This plate carries the moving electrode of a vacuum capacitor and closes the lower end of its bellows. Heights are from the plate's underside.

Underneath, a spiral copper strip is brazed on edge: 0.3 thick, 14 turns, from 10.2 to 27.3 mm radius. Its half circles have two centres 0.6 apart, and grow by 0.6 from 10.5. Every turn must be placed, with room for a 0.5 filler wire. Above, the bellows is 34 inside and 46 outside. On the axis a sleeve of 14.97, with a flat 6.985 from its centre, is brazed in and pulls the plate up and down. The spiral must start on the side opposite that flat. Seen from above it winds outward anticlockwise, like its twin, the fixed spiral that it meshes with.

Fixed parts inside the bellows come down to 8.9. The load is up to 165 N, from the air in the bellows and its own spring force. The underside is in high vacuum at up to 5 kV peak, on test. Build 2,000 a year.

The plate is a vacuum wall, a conductor and the datum for the spiral, so it is oxygen-free copper, turned from bar, with the groove and the flatted socket milled afterwards.

The disc is 56.5 across and 3 thick, which leaves about 1 mm outside the last turn. Its edges are rounded to 0.4 to keep the field down. The spiral groove is 0.5 deep and 0.8 wide: 0.3 for the strip and 0.5 for the filler wire on its inner side. The outer flank places each turn.

On top is a hub of 33.9, which centres the 34 bore of the bellows with 0.1 of play. It ends 7 above the underside, 1.9 short of the fixed parts.

The socket in the hub is 15 across and 4 deep, with a flat 7.0 from the centre. The sleeve fits it in one position only, and the groove is cut at half a turn from that flat. The socket stops at the disc, which stays closed against the vacuum.

The model, in CadQuery:

```python
"""Moving plate. The hub centres the bellows; its socket keys the sleeve's flat to the groove, which is turned by half a turn."""

import math

import cadquery as cq

BRAZE_PLAY = 0.1  # on the diameter of a brazed spigot
STRIP_T = 0.3
GAP = 0.3
SPIRAL_R, HALF_TURNS = 10.5, 28
SPIRAL_STEP = STRIP_T + GAP
SPIRAL_ENDS = SPIRAL_R - SPIRAL_STEP / 2, SPIRAL_R + (HALF_TURNS - 0.5) * SPIRAL_STEP
GROOVE_W, GROOVE_DEPTH = 0.8, 0.5  # holds the strip and, inside it, a filler wire of 0.5
PLATE_D, PLATE_T, PLATE_R = 56.5, 3, 0.4
HUB_H = 4
BELLOWS_BORE = 34
GUIDE_BORE = 15
SLEEVE_FLAT = 0.5
CHAMFER = 0.3


def spiral_band(inner, outer):
    """Half turns about two centres, so that the gap to its twin is the same all along; measured from the strip's inner face. The ends are round."""
    start, end = SPIRAL_ENDS
    middle, end_r = (inner + outer) / 2, (outer - inner) / 2
    band = cq.Workplane("XY").moveTo(start + inner, 0)
    for n in range(HALF_TURNS):
        x, side = (n % 2 - 0.5) * SPIRAL_STEP, 1 - 2 * (n % 2)
        r = SPIRAL_R + n * SPIRAL_STEP + inner
        band = band.threePointArc((x, side * r), (x - side * r, 0))
    band = band.threePointArc((end + middle, end_r), (end + outer, 0))
    for n in reversed(range(HALF_TURNS)):
        x, side = (n % 2 - 0.5) * SPIRAL_STEP, 1 - 2 * (n % 2)
        r = SPIRAL_R + n * SPIRAL_STEP + outer
        band = band.threePointArc((x, side * r), (x + side * r, 0))
    return band.threePointArc((start + middle, -end_r), (start + inner, 0)).close()


def groove():
    """Its outer flank places every turn of a spiral, its ends the spiral's angle."""
    return spiral_band(STRIP_T - GROOVE_W, STRIP_T).extrude(GROOVE_DEPTH)


def flatted(plane, d, flat):
    """A circle with a flat toward +X."""
    x = d / 2 - flat
    y = math.sqrt((d / 2) ** 2 - x**2)
    return plane.moveTo(x, -y).lineTo(x, y).threePointArc((-d / 2, 0), (x, -y)).close()


socket = flatted(cq.Workplane("XY", origin=(0, 0, PLATE_T)), GUIDE_BORE, SLEEVE_FLAT).extrude(HUB_H)

result = (
    cq.Workplane("XY")
    .circle(PLATE_D / 2)
    .extrude(PLATE_T)
    .edges("%CIRCLE")
    .fillet(PLATE_R)
    .faces(">Z")
    .workplane(origin=(0, 0, PLATE_T))
    .circle((BELLOWS_BORE - BRAZE_PLAY) / 2)
    .extrude(HUB_H)
    .faces(">Z")
    .edges()
    .chamfer(CHAMFER)
    .cut(groove().rotate((0, 0, 0), (0, 0, 1), 180))
    .cut(socket)
)
```
